- The driven web of a built-up crank that is on show in a sculpture. It should look like a wheel.
- Datum: the crank's axis, at the web's inner face.
- Shaft: a steel stub with a 7.96 mm spigot 4 mm long and a 10.6 mm shoulder, on the axis from outside. It is permanently fixed.
- Crank pin: 16 mm from the axis, on the inner side, with a square end of 8.02 mm, 4 mm long, that must set its angle. A matching web sits at the pin's other end, and the two must line up. The connecting rod's bearing turns on the pin between them, with a 20 mm flange 0.2 mm from this web's inner face.
- Torque 1.1 N m at 60 rpm. The pin carries 30 N in running, and up to 660 N for a moment in a jam.
- The connecting rod's fork comes within 70 mm of the pin's centre, in the web's plane. A frame beam lies 71 mm below the axis.
- One needed.

A full disc looks like a wheel and has no arm to catch on anything. At 90 mm across, its rim is 45 + 16 = 61 mm from the pin at most, 9 mm short of the fork, and it clears the beam by 26 mm.

It is laser-cut from 4 mm S235, as thick as the spigot and the pin's square are long, so both end flush and can be welded there. The stub's weld lies on the inner face, where the rod's flange comes within 16 - 10 = 6 mm of the axis, so it is ground flush. Between the centre hole and the square, 8 mm of steel remains, plenty for the 30 N of normal running. Whether the web stays flat in a hard jam is to be tested.

A laser edge isn't good enough for these fits. The 8 mm centre hole is drilled and reamed, and the 8 mm square is broached, in the same jig as the other web, so the two agree. The pin's square is 0.02 mm over size and goes in tight. A 0.5 mm countersink on the outer side clears the corner under the stub's shoulder. Two 2.5 mm holes sit near the rim.

CAD program (CadQuery, mm):

```python
"""Rear disc. The origin is on the crank's axis at the outer face, 4 mm from the brief's datum; +Z points inward, and the crank pin lies toward +X."""

import math
import cadquery as cq

THROW = 16
DISC_D = 90
DISC_T = 4
RIM_HOLE_D, RIM_HOLE_R, RIM_HOLES = 2.5, 38, (48, 212)
STUB_SPIGOT = 8
PIN_SQUARE = 8
LEAD_IN = 0.5


def polar(radius, angle, origin=(0, 0)):
    return origin[0] + radius * math.cos(math.radians(angle)), origin[1] + radius * math.sin(math.radians(angle))


result = (
    cq.Workplane("XY")
    .circle(DISC_D / 2)
    .extrude(DISC_T)
    .faces("<Z")
    .workplane()
    .cskHole(STUB_SPIGOT, STUB_SPIGOT + 2 * LEAD_IN, 90)
    .faces(">Z")
    .workplane()
    .pushPoints([polar(RIM_HOLE_R, angle) for angle in RIM_HOLES])
    .hole(RIM_HOLE_D)
    .faces(">Z")
    .workplane()
    .moveTo(THROW, 0)
    .rect(PIN_SQUARE, PIN_SQUARE)
    .cutThruAll()
)
```
